A sealed video radio rides on the rear deck of a fire robot, and this part holds it and shields it from below and from the sides. From the centre of the part's underside, four rubber mounts with M6 threads stand at 105 mm forward and 85 mm aft, each 72 mm to either side. The radio, 130 × 100 × 26 mm and 0.45 kg, has M4 threads underneath at 51 mm fore and aft and takes its leads from above; its built-in antennas send through a plastic lid, which is 278 × 228 mm and is held at six points 100 mm to either side, at the middle and 124 mm fore and aft. Three M12 cable glands enter through the ends, one in front and two behind. A water nozzle sweeps past 75 mm above the datum, spray and hose water reach everything, and the yearly need is 40.

The radio is sealed already, so the box only has to shield it, let its signal out and let water out again. A folded tray of 1.52 mm 5052-H32 does the first and the last without welding. The walls aren't joined at the corners, and water drains there.

The tray is 272 × 222 mm and 62 mm high. Radio and floor take 27.5 mm, and the rest gives the leads room to turn down into the radio. With the 3 mm lid and its screw heads the top reaches about 67 mm, under the sweeping nozzle.

The long walls fold inward at the top into 18 mm rims. They stiffen the sheet and hold six M4 clinch nuts for the lid. The gland holes lie 22 mm up in the end walls, one in front and four behind. Floor holes take the four mounts and the radio's two screws.

Two of the rear holes let the signal out, by leads to outside antennas. The aluminium walls stand 34.5 mm above the radio, so from the middle of its top they shade everything lower than 14 degrees ahead and astern and 20 degrees to the sides. Less than a quarter of the power of built-in antennas bends over their edges into that shade, and an operator on level ground stands in it. The holes for the antennas' leads are 12.3 mm wide like the others and lie opposite them, at y = -48 and -78.

Two neighbours have to follow, and until they do the shade remains. Whoever chooses the radio is asked for one of the same size and threads, with sockets on top for two outside antennas. The rear deck's designer is asked for two M12 seats, at x = -45, y = -215 and at x = -15, y = 185 from the datum, for antennas 150 mm high whose leads leave above the deck. The deck lies 45 mm below the datum, so their tips stand 105 mm above it, over the box's walls; that far out the nozzle stays about 200 mm above the datum.

CAD program (FreeCAD, mm):

```python
"""Radio box."""

import math

import FreeCAD as App
import Part
from FreeCAD import Vector

T1 = 1.52
BEND = {T1: 2}  # inside bend radius of each
CLEAR = {3: 3.4, 4: 4.5, 5: 5.5, 6: 6.6, 8: 9, 10: 11, 12: 13}
PANEL_PLAY = 0.3
RADIO_HALF = (136, 111)
RADIO_HIGH = 62
RADIO_MOUNTS = [(x, y) for x in (-105, 85) for y in (-72, 72)]
RADIO_RIM = 18
RADIO_LID_SCREWS = [(x * (RADIO_HALF[0] - 12), y * (RADIO_HALF[1] - 11)) for x in (-1, 0, 1) for y in (-1, 1)]
RADIO_GLANDS, RADIO_GLAND_Z = [(-1, 78), (1, 48), (1, 78), (1, -48), (1, -78)], 22  # end, y; the last two take the leads of the outside antennas
UNIT_INSET = 14
X, Y, Z = Vector(1, 0, 0), Vector(0, 1, 0), Vector(0, 0, 1)


def outline(corners):
    """A face through corners (x, y, radius)."""
    points, arcs = [Vector(c[0], c[1], 0) for c in corners], []
    for k, corner in enumerate(corners):
        here, radius = points[k], corner[2]
        back = (points[k - 1] - here).normalize()
        on = (points[(k + 1) % len(points)] - here).normalize()
        half = math.acos(back.dot(on)) / 2
        leg = radius / math.tan(half)
        middle = here + (back + on).normalize() * (radius / math.sin(half) - radius) if radius else None
        arcs.append((here + back * leg, middle, here + on * leg))
    edges = []
    for (start, middle, end), following in zip(arcs, arcs[1:] + arcs[:1]):
        if middle is not None:
            edges.append(Part.Arc(start, middle, end).toShape())
        if (following[0] - end).Length > 1e-6:
            edges.append(Part.LineSegment(end, following[0]).toShape())
    return Part.Face(Part.Wire(edges))


def both_sides(half):
    """The corners of a shape that is the same on both sides of x = 0."""
    return [*half, *((-c[0], *c[1:]) for c in half[::-1])]


def strip(path, t):
    """The section of a bent sheet; the metal lies left of the path."""
    points, near, far = [Vector(x, y, 0) for x, y in path], [], []
    ways = [(b - a).normalize() for a, b in zip(points, points[1:])]
    for point, a, b in zip(points, ways[:1] + ways, ways + ways[-1:]):
        other, turn = point + Z.cross(a + b) * (t / (1 + a.dot(b))), a.cross(b).z
        radii = (0, 0) if abs(turn) < 1e-9 else (BEND[t] + t, BEND[t]) if turn > 0 else (BEND[t], BEND[t] + t)
        near.append((point.x, point.y, radii[0]))
        far.append((other.x, other.y, radii[1]))
    return outline(near + far[::-1])


def extrude_both(face, rotation, way, amount):
    """Turn a section upright and extrude it the same amount each way."""
    face.Placement = App.Placement(way * -amount, rotation)
    return face.extrude(way * (2 * amount))


def holes(part, spots, d, depth):
    """Holes in the part, each down from its place (point, outward way)."""
    return part.cut([Part.makeCylinder(d / 2, depth, point, way * -1) for point, way in spots])


def on_face(points, z):
    return [(Vector(x, y, z), Z) for x, y in points]


def unit_screws(length):
    return [(UNIT_INSET - length / 2, 0), (length / 2 - UNIT_INSET, 0)]


VIDEO_RADIO = (130, 100, 26)
RADIO_PORTS = [(Vector(end * RADIO_HALF[0], y, RADIO_GLAND_Z), X * end) for end, y in RADIO_GLANDS]


def make_radio_box():
    """A folded tray that shields the sealed radio; it drains at its corners."""
    (long, wide), bend = RADIO_HALF, BEND[T1] + T1
    sides = strip(both_sides([(wide - RADIO_RIM, RADIO_HIGH), (wide, RADIO_HIGH), (wide, 0)])[::-1], T1)
    ends = strip(both_sides([(long, RADIO_HIGH), (long, 0)])[::-1], T1)
    part = extrude_both(sides, App.Rotation(Vector(1, 1, 1), 120), X, long - bend)
    part = part.fuse(extrude_both(ends, App.Rotation(X, 90), Y, wide - bend)).removeSplitter()
    part = holes(part, on_face(RADIO_LID_SCREWS, RADIO_HIGH), 5.4, T1)  # clinch nuts M4
    part = holes(part, on_face(RADIO_MOUNTS, T1), CLEAR[6], T1)
    part = holes(part, on_face(unit_screws(VIDEO_RADIO[0]), T1), CLEAR[4], T1)
    part = holes(part, RADIO_PORTS, 12 + PANEL_PLAY, T1)
    return part.removeSplitter()


result = make_radio_box()
Part.show(result)
```
